When a hirer bends a torch neck, the new one must put the wire where the old one did. Design the stop that does this.

The neck's outer jacket is a brass tube, 18 mm outside. It slides up into a clamp holder whose lower face is 36 mm across; take that face and the neck's axis as datum. The stop is fixed to the jacket for good and meets the face. For the angle, the holder has a hole for a 4 mm pin, 13.5 mm from the axis. The pin is 8 mm long and half of it belongs in the stop.

A sideways push of 30 N at the wire, 127 mm off the axis, tries to turn the neck. The neck gets warm, and spatter flies about. 1,200 a year, without spares.

One plain ring can set both depth and angle. Its upper face meets the holder, and a pin stops it turning.

I turn it from free-cutting C360 brass, which silver-brazes well to the brass jacket. The bore is 18.06 mm, so a gap of 0.03 mm all round draws the braze in. The outside is 36 mm, like the holder, so there is no ledge for spatter.

The pin hole is reamed 4 mm and leaves about 2.5 mm of metal toward both the bore and the rim. A turning push of 30 × 0.127 = 3.8 N m loads the pin with 280 N, or 22 MPa in shear, even if the clamp gives no help.

At 6 mm thick the ring holds the pin's 4 mm with some to spare. The hole goes right through, so a damaged pin can be driven out. Nickel plating finishes it.

CAD program (CadQuery, mm):

```python
"""Neck collar. The neck's axis is z, and the holder's lower face, which the ring's top meets, lies at z = -328."""

import cadquery as cq

LEAD_IN = 0.5

HOLDER_Z = (-296, -328)
NECK_D = 18

collar = (
    cq.Workplane("XY", origin=(0, 0, HOLDER_Z[1] - 6))
    .circle(36 / 2)
    .circle((NECK_D + 0.06) / 2)
    .extrude(6)
    .edges("%CIRCLE")
    .chamfer(LEAD_IN)
    .faces(">Z")
    .workplane(origin=(0, 0, HOLDER_Z[1]))
    .pushPoints([(-13.5, 0)])
    .hole(4)
)

result = collar
```
